- Carries the pinion's hub under a rotary table's housing, and lets the backlash be set at assembly.
- Datum: the joint face to the housing, depths downward. The pinion axis is the origin; -x points to the table.
- Housing: M4 threads at (17, ±25) and (-25, ±10); 4 mm dowels standing out 5 mm at (10, ±25.5). The flange goes on 2.1 mm further out, then slides toward the table.
- Bearings, back to back: 7004 (42 outside) from 0.5 to 12.5, 7904 (37 outside) from 14 to 23.
- Shaft seal, 38 outside, from 24 to 28.
- Motor adapter at 28: bore 42, M4 screws at (±25, ±17).
- Load: 1,410 N sideways, 9.5 above the joint, reversing.
- The joint must keep grease in. Width limit 70 mm.
- 500 per year.

A 60 mm square block 28 mm long, milled in 6061-T6 and anodised, holds all seats on one axis.

A land of 33 mm bore and 1.5 mm width stands between the bearings, and both outer rings back onto it. The seats are 0.02 mm under the bearings' nominal size, so the rings don't shift when the load reverses. The rear bearing passes through the 38 mm seal bore.

To set the mesh, the flange slides along x. Two slots, 4.05 mm wide and 6.7 mm long, guide it on the dowels. The 4.5 mm screw holes then allow 0.25 mm either way. Friction under the four screws locks it, and the dowels back them up against side force.

An O-ring groove 1.15 mm deep squeezes a 1.5 mm cord by 23 %. Only 0.76 mm of metal is left between groove and front seat, a thin lip to protect in handling.

A 2 mm spigot centres the adapter.

The part in OpenSCAD (millimetres):

```openscad
// Bearing flange. Heights run upward: the joint face to the housing lies at z = 44, the adapter's face at z = 16.

$fn = 96;
eps = 0.01;

BREAK = 0.3;  // broken edges and the mouths of holes
LEAD = 0.5;  // lead-in of seats and spigots
PILOT_PLAY = 0.04;  // off each spigot
SEAT_PRESS = 0.02;  // off the seats of the hubs' bearings: M6 for the front outer ring, M7 for the rear one
POINT = 140;  // drills' point angle
M4 = 4;
M4_PITCH = 0.7;
M4_CLEAR = 4.5;
M4_COUNTERBORE = 7.5;
SCREW_TAP = 8.5;  // M4 thread in aluminium, for 7 of screw
DOWEL_D = 4;  // they guide the bearing flange
DOWEL_L = 10;
DOWEL_IN = 5;
GLAND_DEEP = 1.15;
GLAND_WIDE = 2;
FACE_RING = 43.5;
FACE_GLAND = FACE_RING + 2 * GLAND_WIDE;
B7004 = [20, 42, 12];
B7904 = [20, 37, 9];
HUB_SEAL = [28, 38, 4];
HUB_SHIM = [20, 25, 1.5];
BLOCK = 60;
BLOCK_R = 4;
CLAMP_ROOM = 42;
JOINT_SPOTS = [[25, 17], [-25, 17], [-25, -17], [25, -17]];  // M4 that hold the adapter
ADAPTER_T = 16;
FLANGE_L = 28;
FLANGE_SINK = 5;
FLANGE_TOP = ADAPTER_T + FLANGE_L;
FLANGE_SPIGOT = 2;
FLANGE_SCREWS = [[17, 25], [-25, 10], [-25, -10], [17, -25]];
FLANGE_DOWELS = [[10, 25.5], [10, -25.5]];
SLIDE_IN = 2.1;
SLIDE_SPARE = 0.3;
GUIDE_PLAY = 0.05;
GUIDE_WIDE = DOWEL_D + GUIDE_PLAY;
GUIDE_L = DOWEL_D + SLIDE_IN + 2 * SLIDE_SPARE;
GUIDE_DEEP = DOWEL_L - DOWEL_IN + 0.5;
GUIDE_SPOTS = [for (p = FLANGE_DOWELS) [p[0] - SLIDE_IN / 2, p[1]]];
NUT_Z = ADAPTER_T;
NUT_T = 5;
HUB_SEAL_SEAT = ADAPTER_T + HUB_SEAL[2];
REAR_Z = NUT_Z + NUT_T;
LAND_D = 33;
LAND_Z = REAR_Z + B7904[2];
FRONT_Z = LAND_Z + HUB_SHIM[2];
REAR_SEAT = B7904[1] - SEAT_PRESS;
FRONT_SEAT = B7004[1] - SEAT_PRESS;

foot = ADAPTER_T - FLANGE_SPIGOT;
floor_z = FLANGE_TOP - GLAND_DEEP;

// A round piece, from corners [diameter, height].
module turned(corners) {
    rotate_extrude()
        polygon([for (c = corners) [c[0] / 2, c[1]]]);
}

module block_plan(inset = 0) {
    offset(r = BLOCK_R - inset)
        square(BLOCK - 2 * BLOCK_R, center = true);
}

module block() {
    hull() {
        translate([0, 0, ADAPTER_T])
            linear_extrude(FLANGE_L)
                block_plan(BREAK);
        translate([0, 0, ADAPTER_T + BREAK])
            linear_extrude(FLANGE_L - 2 * BREAK)
                block_plan();
    }
}

module spigot() {
    d = CLAMP_ROOM - PILOT_PLAY;
    turned([
        [0, foot],
        [d - 2 * BREAK, foot],
        [d, foot + BREAK],
        [d, ADAPTER_T + eps],
        [0, ADAPTER_T + eps]
    ]);
}

// The seats for the hub's seal, its rear bearing and the front one.
module bearing_bores() {
    turned([
        [0, foot - eps],
        [HUB_SEAL[1] + 2 * LEAD, foot - eps],
        [HUB_SEAL[1] + 2 * LEAD, foot],
        [HUB_SEAL[1], foot + LEAD],
        [HUB_SEAL[1], HUB_SEAL_SEAT],
        [REAR_SEAT + 2 * BREAK, HUB_SEAL_SEAT],
        [REAR_SEAT, HUB_SEAL_SEAT + BREAK],
        [REAR_SEAT, LAND_Z],
        [LAND_D, LAND_Z],
        [LAND_D, FRONT_Z],
        [FRONT_SEAT, FRONT_Z],
        [FRONT_SEAT, FLANGE_TOP - BREAK],
        [FRONT_SEAT + 2 * BREAK, FLANGE_TOP],
        [FRONT_SEAT + 2 * BREAK, FLANGE_TOP + eps],
        [0, FLANGE_TOP + eps]
    ]);
}

module face_gland() {
    turned([
        [FACE_RING, floor_z],
        [FACE_GLAND, floor_z],
        [FACE_GLAND, FLANGE_TOP + eps],
        [FACE_RING, FLANGE_TOP + eps]
    ]);
}

// Counterbored hole, up from an underside at z = 0.
module screw_hole() {
    translate([0, 0, -eps]) {
        cylinder(d = M4_COUNTERBORE, h = FLANGE_SINK + eps);
        cylinder(d = M4_CLEAR, h = FLANGE_L + 2 * eps);
    }
}

// Blind tapped hole, up from an underside at z = 0.
module tapped(size, pitch, deep, lead = 0.2) {
    core = size - pitch;
    drill_depth = deep + 2 * pitch;
    turned([
        [0, -eps],
        [size + 2 * lead, -eps],
        [size + 2 * lead, 0],
        [size, lead],
        [size, deep],
        [core, deep],
        [core, drill_depth],
        [0, drill_depth + core / 2 / tan(POINT / 2)]
    ]);
}

module guide_slot() {
    translate([0, 0, -GUIDE_DEEP])
        linear_extrude(GUIDE_DEEP + eps)
            hull()
                for (side = [-1, 1])
                    translate([side * (GUIDE_L - GUIDE_WIDE) / 2, 0])
                        circle(d = GUIDE_WIDE);
}

difference() {
    union() {
        block();
        spigot();
    }
    bearing_bores();
    face_gland();
    for (p = FLANGE_SCREWS)
        translate([p[0], p[1], ADAPTER_T])
            screw_hole();
    for (p = GUIDE_SPOTS)
        translate([p[0], p[1], FLANGE_TOP])
            guide_slot();
    for (p = JOINT_SPOTS)
        translate([p[0], p[1], ADAPTER_T])
            tapped(M4, M4_PITCH, SCREW_TAP);
}
```
